An electric lead and an air hose, 8 mm each, come down to a robot's gripper and must be held where they pass the edge of a guide disc. Design the post that carries their clamp.

The disc is aluminium, 8 mm thick and 366 mm in diameter, with a rounded upper edge; take its axis and top face as datum. The post stands on the disc near its edge, and the disc may be drilled for it. The clamp is a bought twin block, 36 mm wide, 30 mm long and 27 mm deep, with one M6 screw through its middle and the hoses in its mid-depth. Both hoses must pass straight down outside the disc without rubbing on it.

Allow 100 N of pull in any direction as the gripper turns. Yearly need: 200.

The hoses set the position. With the post's outer face 178 mm from the axis, the clamp puts them at 178 + 13.5 = 191.5 mm. Their inner side is then 4.5 mm clear of the disc's 183 mm edge.

The post is a block of 6061, 36 mm wide to match the clamp, 20 mm thick and 34 mm high. The clamp's M6 thread is 19 mm up, so the 30 mm block ends flush with the post's top and 4 mm above the disc.

Two M5 threads in the foot, 22 mm apart, take screws from under the disc and stop the post from turning. The pull acts where the hoses leave the clamp, 34 mm up and 33.5 mm out from the post's inner edge. Up and inward it has the longest lever, 47.7 mm, and 100 N gives 4.8 N m; over the 10 mm from screw to edge that is 240 N per screw, far below what an M5 thread in 6061 holds.

It is milled from bar, with 4 mm corners so that a slack hose finds no sharp edge, then tumbled and painted.

CAD program (CadQuery, mm):

```python
"""Clamp post. The origin is the middle of its foot, on the disc's top face and 168 from the disc's axis; +y looks outward."""

import cadquery as cq

PITCH = {3: 0.5, 4: 0.7, 5: 0.8, 6: 1, 8: 1.25, 10: 1.5, 12: 1.75, 16: 2, 20: 2.5}


def tapped(mouths, m, depth):
    """Tapped holes that run into the piece from the points of a workplane that looks out of it."""
    pitch = PITCH[m]
    d = round(m - pitch, 1)
    drilled = depth + 3 * pitch
    hole = (
        cq.Workplane("XZ")
        .polyline([
            (0, 0),
            (m / 2, 0),
            (m / 2, -depth),
            (d / 2, -depth),
            (d / 2, -drilled),
            (0, -drilled - 0.3 * d),
        ])
        .close()
        .revolve(360, (0, 0), (0, 1))
        .val()
    )
    return mouths.eachpoint(lambda mouth: hole.moved(mouth))


TWIN_W = 36
TWIN_L = 30
CLAMP_POST_T = 20
CLAMP_POST_H = 34

bottom = cq.Workplane(cq.Plane(origin=(0, 0, 0), xDir=(1, 0, 0), normal=(0, 0, -1)))
CLAMP_POST_TAPS = tapped(bottom.pushPoints([(-11, 0), (11, 0)]), 5, 10)

outer = cq.Workplane("ZX", origin=(0, CLAMP_POST_T / 2, CLAMP_POST_H - TWIN_L / 2))
CLAMP_POST_HOSE_TAP = tapped(outer.pushPoints([(0, 0)]), 6, 13)

result = (
    cq.Workplane("XY")
    .rect(TWIN_W, CLAMP_POST_T)
    .extrude(CLAMP_POST_H)
    .edges("|Z")
    .fillet(4)
    .cut(CLAMP_POST_TAPS)
    .cut(CLAMP_POST_HOSE_TAP)
)
```
